A suction pool cleaner needs a flexible skirt that spreads its suction over the floor and stays down where floor curves into wall. The head turns freely in the middle of it.

Heights are from the floor, radii from the head's upright axis.
- Runs in a groove of the head's foot: radius 52.2 mm, from 10.0 to 21.8 mm high.
- Goes on by hand from below, over a sole of radius 57 mm.
- Above it the foot's rim reaches radius 60 mm, and the body begins at 30 mm height, out to radius 75 mm.
- Not wider than 450 mm.
- About 0.7 kPa of suction under the skirt. Water must still reach the middle from all round.
- Slides on tile and plaster, in chlorinated water and sun.
- 30,000 a year.

The skirt has to bend, stretch and resist scraping, so it is soft TPU, injection moulded with a straight pull. It must be a polyether grade, since water slowly breaks down the polyester ones, and hold a UV stabiliser against the sun.

The eye is 105 mm in bore and 11.2 mm high, which leaves 0.3 mm of play in the groove all round. Going over the sole stretches it by 57 / 52.5, or 9 %, which soft TPU takes. A wall of 4 mm and a bead keep the eye round.

At 400 mm across it stays inside the width limit. Ninety hollow pleats, open at the rim, let the outer part flex and let water in from every side. The skin thins from 2.4 mm near the middle to 1.6 mm between the pleats.

Suction would pull that skin onto the floor and close the way in. Eighteen runners from radius 63 to 135 mm, ending 0.3 mm above the floor, hold it up. Eighteen upright fins stand on the outer part. Runners and fins thin toward their free edges, so they leave the mould.

The model, in build123d:

```python
"""Disc."""

import functools
import math
from build123d import *

PLAY = 0.3
DRAFT = 0.7
SLOPE = math.tan(math.radians(DRAFT))
DISC_R, RIM_LEAN = 200, 2
SMOOTH_R, SMOOTH_Z, CROWN = 118, 17, 2
DISC_WALL, DISC_SKIN = 2.4, 1.6
EYE_R, EYE_Z, EYE_WALL = 52.5, 10.3, 4
BEAD_R, DISC_TOP = 62.5, 21.5
VALLEY = [(130, 12.8), (160, 7.2), (DISC_R, DISC_SKIN)]  # radius and height of the skin between the pleats
PLEATS, PLEAT_WALL, PLEAT_FLANK = 90, 1.3, 6
PLEAT = [(115, 16.7, 3.6), (135, 16, 4.2), (165, 13, 4.8), (202, 8.3, 5.4)]  # radius, height and width of the crest
FINS, FIN_PHASE, FIN_FROM, FIN_T, FIN_ROUND = 18, -4, 135, 1.3, 4
RUNNER_T, RUNNER_FROM, RUNNER_TO, RUNNER_RAMP = 2, 63, 135, 20
SOLE_R = 57


def pleat(rows, inset):
    """One arch of the pleats along +x, from below the skin up to its crest."""
    with BuildPart() as arch:
        for radius, height, width in rows:
            top, half = height - inset, width / 2 - inset
            with BuildSketch(Plane.YZ.offset(radius)):
                with BuildLine():
                    flank = Vector(math.tan(math.radians(PLEAT_FLANK)), -1)
                    crest = TangentArc((half, top - half), (-half, top - half), tangent=-flank)
                    foot = crest @ 0 + flank * min(top - half + 1, 10)
                    Polyline(crest @ 0, foot, (-foot.X, foot.Y), crest @ 1)
                make_face()
        loft()
    return arch.part


SECTOR = 360 / FINS
PLEAT_PLACES = [Rot(0, 0, (k + 0.5) * 360 / PLEATS) for k in range(PLEATS // FINS)]


@functools.cache
def disc_stock():
    """All that lies under the disc's upper face, in one sector with its fin."""
    with BuildPart() as fin:
        with BuildSketch(Plane.XZ) as side:
            tip = DISC_R - RIM_LEAN
            Polygon((FIN_FROM, PLEAT[1][1] - 0.5), (tip + 1, PLEAT[-1][1] - 0.4), (tip, DISC_TOP + 0.3), align=None)
            fillet(side.vertices().sort_by(Axis.Y)[-1], FIN_ROUND)
        extrude(amount=FIN_T, both=True)
        with BuildSketch(Plane.YZ):
            Polygon((-FIN_T * 0.75, 0), (FIN_T * 0.75, 0), (FIN_T / 2, DISC_TOP), (-FIN_T / 2, DISC_TOP), align=None)
        extrude(amount=DISC_R, mode=Mode.INTERSECT)
    with BuildPart() as stock:
        with BuildSketch(Plane.XZ):
            with BuildLine():
                valley = Spline((SMOOTH_R, SMOOTH_Z), *VALLEY, (DISC_R + 4, DISC_SKIN - 0.3))
                Polyline(valley @ 1, (DISC_R + 4, -2), (0, -2), (0, DISC_TOP), (BEAD_R - 1, DISC_TOP), (BEAD_R, DISC_TOP - 1),
                         (BEAD_R + 0.5, SMOOTH_Z + CROWN), valley @ 0)
            make_face()
        revolve(axis=Axis.Z, revolution_arc=SECTOR)
        with Locations(*PLEAT_PLACES):
            add(pleat(PLEAT, 0))
        Cone(DISC_R, DISC_R - RIM_LEAN, 2 * DISC_TOP, align=(Align.CENTER, Align.CENTER, Align.MIN), mode=Mode.INTERSECT)
        with Locations(Rot(0, 0, SECTOR / 2)):
            add(fin.part)
    return stock.part


@functools.cache
def disc_hollow():
    """The eye, the room under the disc and the channels under its pleats, less the runner, in the same sector."""
    with BuildPart() as runner:
        with BuildSketch(Plane.XZ):
            root, end = EYE_R + EYE_WALL, RUNNER_TO + RUNNER_RAMP
            Polygon((root - 1, EYE_Z + 0.5), (SOLE_R + 1, EYE_Z + 0.5), (RUNNER_FROM, PLAY), (RUNNER_TO, PLAY), (end, VALLEY[0][1]), (end, DISC_TOP), (root - 1, DISC_TOP), align=None)
        extrude(amount=RUNNER_T, both=True)
        with BuildSketch(Plane.YZ):
            thin = RUNNER_T / 2 - SLOPE * DISC_TOP
            Polygon((-thin, 0), (thin, 0), (RUNNER_T / 2, DISC_TOP), (-RUNNER_T / 2, DISC_TOP), align=None)
        extrude(amount=DISC_R, mode=Mode.INTERSECT)
    with BuildPart() as hollow:
        with BuildSketch(Plane.XZ):
            with BuildLine():
                under = Spline((SMOOTH_R - 1, SMOOTH_Z - DISC_WALL), *[(r - 0.3, z - DISC_SKIN) for r, z in VALLEY[:-1]], (DISC_R - 2, 0.2))
                Polyline(under @ 1, (DISC_R - 1.5, -3), (0, -3), (0, DISC_TOP + 1), (EYE_R, DISC_TOP + 1), (EYE_R + 0.2, EYE_Z),
                         (EYE_R + EYE_WALL, EYE_Z), (EYE_R + EYE_WALL + 0.5, SMOOTH_Z + CROWN - DISC_WALL), under @ 0)
            make_face()
        revolve(axis=Axis.Z, revolution_arc=SECTOR)
        with Locations(*PLEAT_PLACES):
            add(pleat([(SMOOTH_R + 2, *PLEAT[0][1:]), *PLEAT[1:]], PLEAT_WALL))
        with Locations(Rot(0, 0, (SECTOR - 360 / PLEATS) / 2)):  # between two pleats
            add(runner.part, mode=Mode.SUBTRACT)
    return hollow.part


def all_round(sector):
    """A sector of the disc, repeated round its axis as one solid."""
    sides = [face for face in sector.faces().filter_by(GeomType.PLANE) if abs(face.normal_at().Z) + abs(face.normal_at().dot(face.center())) < 1e-4]
    return Solid(Shell([Rot(0, 0, FIN_PHASE + (k - 0.5) * SECTOR) * face for face in sector.faces() - sides for k in range(FINS)]))


with BuildPart() as sector:
    add(disc_stock())
    add(disc_hollow(), mode=Mode.SUBTRACT)
with BuildPart() as disc:
    add(all_round(sector.part))

result = disc.part
```
